This cap closes the housing round a tension spring in a robot's forearm. If the spring breaks, no coil may drop on the goods below. Datum: the open end of the housing's body.

- Body: aluminium 6061-T6, 25 mm outside. Its mouth is bored to 22.5 mm for 5 mm, then steps down to 20.5 mm. Its far end wall lies 61.5 mm inside.
- Spring: coils 20 mm outside, with their middle 29.5 mm inside the body. They need equal room at both ends to stretch. The hook, 16.4 mm across, passes through the cap.
- The cap must stay in without screws or glue, at up to 10 g.
- It may stand at most 7 mm out of the body: at 8 mm the rim of its hole touches the stirrup that the hook pulls on.
- Six per robot, 600 a year.

The coils' middle is 32 mm from the body's end wall, so the cap's floor should lie 32 mm the other way, 2.5 mm outside the body. That makes the cap a shallow cup rather than a flat disc.

Its floor is 1.5 mm thick, so it stands 4 mm out. The hole in it is 17 mm: wide enough for the hook, too small for a coil. The inside is bored to 20.5 mm like the body, so the coils meet no edge as they stretch.

The cap is 0.07 mm larger than its seat and presses in until it meets the step. That holds it without glue, and the step sets its depth. It is turned from 6061-T6 bar, the body's own metal, so the press fit doesn't change with temperature.

CAD program (CadQuery, mm):

```python
"""Sleeve cap. A cup, pressed into the sleeve up to the step there; z = 0 is the sleeve's end."""

import cadquery as cq

SMALL_LEAD_IN = 0.3
CHAMFER = 1
SLEEVE_CAP_D = 22.5
SLEEVE_CAP_T = 4
SLEEVE_BORE, SLEEVE_END_T, SLEEVE_HOLE, CAP_SPIGOT, CAP_PRESS = 20.5, 1.5, 17, 5, 0.07   # a chamber 64 long, centred on the coils


r, bore, hole, floor = (SLEEVE_CAP_D + CAP_PRESS) / 2, SLEEVE_BORE / 2, SLEEVE_HOLE / 2, SLEEVE_END_T - SLEEVE_CAP_T

# Half the section, as (radius, z), revolved about Z.
cap = (
    cq.Workplane("XZ")
    .polyline([
        (hole, -SLEEVE_CAP_T),
        (r - CHAMFER, -SLEEVE_CAP_T),
        (r, CHAMFER - SLEEVE_CAP_T),
        (r, CAP_SPIGOT - SMALL_LEAD_IN),
        (r - SMALL_LEAD_IN, CAP_SPIGOT),
        (bore, CAP_SPIGOT),
        (bore, floor),
        (hole, floor),
    ])
    .close()
    .revolve(360, (0, 0, 0), (0, 1, 0))
)

result = cap
```
